This block carries the left ends of two guide rods and a lead screw on a laboratory syringe pump. Take the screw's axis and the block's inner face as datum. The rods are 5.97 mm in diameter, lie 31 mm either side of the screw at its height, and reach 10 mm into the block. The screw ends in a 13 mm ball bearing, 5 mm wide, that sits 1.25 to 6.25 mm behind the inner face and must float lengthwise. The deck lies 11 mm below the axis and is flat for 28 mm behind the inner face. It has holes for M4 screws from below, 7 and 20 mm behind that face and 38 mm either side. The rods bring a tipping moment of up to 4.5 N m. The block gets splashed and is wiped with ethanol. We need 1,200 a year.

The rods and screw must stay parallel, so all three bores open in the inner face and are cut in one set-up. I mill the block from 6061 bar and anodise it against ethanol and splashes. A casting would need a tool and the same boring afterwards.

The block is 27 mm long, 90 wide and 19 high, which leaves 1.5 mm over the bearing. The bearing seat is 13.01 mm in diameter, so the outer ring can slide, and 7 mm deep, which leaves 0.75 mm behind the bearing. The rod seats are blind, 6 mm in diameter and 11 deep, with a 0.4 mm chamfer to lead the rods in. An M3 set screw from below locks each rod 5 mm behind the face, so the top stays free of holes. The four M4 holes are also blind, 12 mm deep, and the two nearer the inner face pass the rod seats with 2 mm of metal between.

The model, in build123d:

```python
"""End block. The origin is on the screw's axis in the outer face; x runs toward the inner face, which lies at x = 27, and z is up."""

from build123d import *

AXIS_H = 11
BLOCK_W = 90
BLOCK_R = 3
END_L = 27
END_TOP = 8
ROD_D = 6
ROD_Y = 31
ROD_IN = 10
ROD_SEAT = 11
BEARING_D = 13
BEARING_FIT = 0.01
BEARING_SEAT = 7
END_SCREWS = [(x, y) for x in (7, 20) for y in (-38, 38)]
END_LOCKS, HOLDER_LOCKS = ([(x, -ROD_Y), (x, ROD_Y)] for x in (END_L - ROD_IN / 2, ROD_IN / 2))  # set screws under the rods
BLOCK_TAP = 12
UP = (Align.CENTER, Align.CENTER, Align.MIN)
CUT = Mode.SUBTRACT


def round_bar(d, start, end, plane=Plane.XY, at=((0, 0),), mode=Mode.ADD):
    """Cylinders along the plane's normal, from start to end."""
    with Locations([plane.location * Pos(u, v, start) for u, v in at]):
        Cylinder(d / 2, end - start, align=UP, mode=mode)


def slab(w, h, start, end, at=((0, 0),), mode=Mode.ADD):
    with Locations([(u, v, start) for u, v in at]):
        Box(w, h, end - start, align=UP, mode=mode)


def rims(part, d, *levels, axis=Axis.Z):
    """The circular edges of diameter d at these places along the axis."""
    return [e for e in part.edges().filter_by(GeomType.CIRCLE)
            if e.is_closed and abs(2 * e.radius - d) < 0.001 and any(abs(e.arc_center.dot(axis.direction) - v) < 0.001 for v in levels)]


RODS = [(-ROD_Y, 0), (ROD_Y, 0)]


def block(length, width, under, top):
    with BuildPart() as p:
        slab(length, width, -under, top, [(length / 2, 0)])
        fillet(p.edges().filter_by(Axis.X).group_by(Axis.Z)[-1], BLOCK_R)
    return p.part


with BuildPart() as p:
    add(block(END_L, BLOCK_W, AXIS_H, END_TOP))
    round_bar(ROD_D, END_L - ROD_SEAT, END_L, Plane.YZ, RODS, CUT)
    round_bar(BEARING_D + BEARING_FIT, END_L - BEARING_SEAT, END_L, Plane.YZ, mode=CUT)
    round_bar(3, -AXIS_H, 0, at=END_LOCKS, mode=CUT)
    round_bar(4, -AXIS_H, BLOCK_TAP - AXIS_H, at=END_SCREWS, mode=CUT)
    chamfer(rims(p.part, ROD_D, END_L, axis=Axis.X), 0.4)

result = p.part
```
